A 22.6 kg sewer crawler is lowered down a manhole on one hook. Design the bow that the hook catches; when it isn't needed it lies back over the machine. Datum: its pivot axis.
- It is welded to two pivot eyes, centred 47.5 mm either side of the middle. Each has a seat for the bow's end, with its floor 10 mm from the axis.
- Lying back, its cross-bar rests on a turret on the centre line, 210 to 232 mm behind the axis and 19 mm above it.
- It swings up and forward by 139 degrees. On the way it must pass over a camera's lamp, 80 mm wide, whose farthest corner is 183 mm from the axis.
- Allow twice the weight for jerks, 443 N at the middle of the bar.
- Sewage, and hosing down. One per machine, 100 a year.

One length of 10 mm stainless 304 rod, bent cold, makes the whole bow. There are no joints between hook and eyes, and the steel welds well to them. Every bend has the same 22 mm radius, so one former does them all.

The sides stand 95 mm apart between centres. That leaves 85 mm inside for a lamp of 80. The bar's centre is about 222 mm from the pivot, so its inner edge sweeps at 217 and clears the 183 mm corner.

A 25 degree kink near the end lifts the bar onto the turret while the sides lie within 2 degrees of level.

Taken as a simple beam between the sides, the bar bends at 443 x 95 / 4 / 98 = 107 MPa, below the yield of annealed 304, about 205 MPa. The kink offsets each side by some 15 mm from the line of pull, which adds only 34 MPa there.

CAD program (build123d, mm):

```python
"""Bail. The lowering arm; origin on its pivot."""

import math
from build123d import *

GASKET = 0.5
BODY_HALF = 34
SIDE_T = 5
SIDE_X = BODY_HALF + GASKET
LID_HALF = SIDE_X + SIDE_T
BAIL_D = 10
BAIL_EYE_D = 24
BAIL_EYE_T = 15.5
BAIL_SOCKET = 2
BAIL_SIDE = 168
BAIL_RISE = 16
BAIL_KINK = 25
BAIL_R = 22
BAIL_PLAY = 0.25
BAIL_X = LID_HALF + BAIL_PLAY + BAIL_EYE_T / 2


def sin(degrees):
    return math.sin(math.radians(degrees))


def cos(degrees):
    return math.cos(math.radians(degrees))


BAIL_START = BAIL_EYE_D / 2 - BAIL_SOCKET
BAIL_KNEE = Vector(0, BAIL_START + BAIL_SIDE + BAIL_R * math.tan(math.radians(BAIL_KINK / 2)), 0)
BAIL_TOP = BAIL_KNEE + Vector(0, cos(BAIL_KINK), sin(BAIL_KINK)) * (BAIL_R * math.tan(math.radians(BAIL_KINK / 2)) + BAIL_RISE + BAIL_R)

side = [Vector(BAIL_X, BAIL_START, 0), BAIL_KNEE + (BAIL_X, 0, 0), BAIL_TOP + (BAIL_X, 0, 0)]
corners = side + [Vector(-p.X, p.Y, p.Z) for p in side[::-1]]
with BuildPart() as bail:
    with BuildLine():
        at = corners[0]
        for a, b, c in zip(corners, corners[1:], corners[2:]):
            come, go = (b - a).normalized(), (c - b).normalized()
            back = BAIL_R * math.tan(math.radians(come.get_angle(go) / 2))
            Line(at, b - come * back)
            TangentArc(b - come * back, at := b + go * back, tangent=come)
        Line(at, corners[-1])
    with BuildSketch(Plane(origin=corners[0], z_dir=(0, 1, 0))):
        Circle(BAIL_D / 2)
    sweep()

result = bail.part
```
